A floating cable, 8.5 mm thick with a TPU jacket, leaves the top of a pool robot. This part anchors it there and keeps it from kinking. People lift the robot by the cable, so it must pass 135 N from the jacket into a clamp, and it must stop the cable from twisting. The clamp is a plate 4 mm thick with an open fork, hexagonal at its root and 13.8 mm across flats; take its underside as the datum. Below the datum the guard stands in a tube of 22 mm bore. Above the clamp there is free space. Sun, chlorine and constant bending; 30,000 pieces a year.

The pull has to get out of a smooth jacket. Squeezing the cable hard enough would crush its cores, so I mould the guard onto it in TPU, which fuses to the TPU jacket. It covers 42 mm of cable: 135 / (π x 8.5 x 42) = 0.12 MPa on the bond, which still wants a pull test.

Below the clamp is a collar of 21.6 mm, 8 mm long, that bears up against the fork. About 140 mm² of it is covered, so it sees roughly 1 MPa. The neck in the fork is a hexagon of 14 mm, 0.2 mm wider than the fork, so it sits tight, and its flats stop twisting. A lip above keeps the clamp from sliding up the guard.

From there the guard tapers from 16 to 10.9 mm and ends 34 mm above the datum, so stiffness fades along the cable and the bend does not gather at one edge. Three grooves soften the thick end further. The mould is split along the cable and shuts on its jacket at both ends.

The part in CadQuery (millimetres):

```python
"""Bend guard."""

import math
import cadquery as cq

ENTRY_D = 22
CLAMP_SIZE = (43, 24, 4)
GUARD_NECK = 14
GUARD_H = 34
CABLE_D = 8.5


def ring(*profile):
    """A solid of revolution about z from (radius, height) corners."""
    return cq.Workplane("XZ").polyline(profile).close().revolve(360, (0, 0, 0), (0, 1, 0))


GUARD_COLLAR = 8


def make_bend_guard():
    r, neck, lip = ENTRY_D / 2 - 0.2, CLAMP_SIZE[2], CLAMP_SIZE[2] + 3
    # it is moulded onto the cable, fuses to its TPU jacket and takes its pull; the origin is on the collar that bears under the clamp
    guard = ring((0, -GUARD_COLLAR), (r - 1, -GUARD_COLLAR), (r, 1 - GUARD_COLLAR), (r, 0), (0, 0))
    hexagon = cq.Workplane("XY").polygon(6, GUARD_NECK / math.cos(math.radians(30))).extrude(neck)
    guard = guard.union(hexagon)  # its flats hold the cable against twisting
    guard = guard.union(ring((0, neck), (r - 1, neck), (r - 1, lip - 1), (8, lip), (CABLE_D / 2 + 1.2, GUARD_H), (0, GUARD_H)))
    for z in (lip + 3, lip + 8, lip + 13):
        guard = guard.cut(ring((6, z), (9, z - 0.2), (9, z + 1.7), (6, z + 1.5)))
    cable = cq.Workplane("XY", origin=(0, 0, -GUARD_COLLAR)).circle(CABLE_D / 2).extrude(GUARD_COLLAR + GUARD_H)
    return guard.cut(cable)


result = make_bend_guard()
```
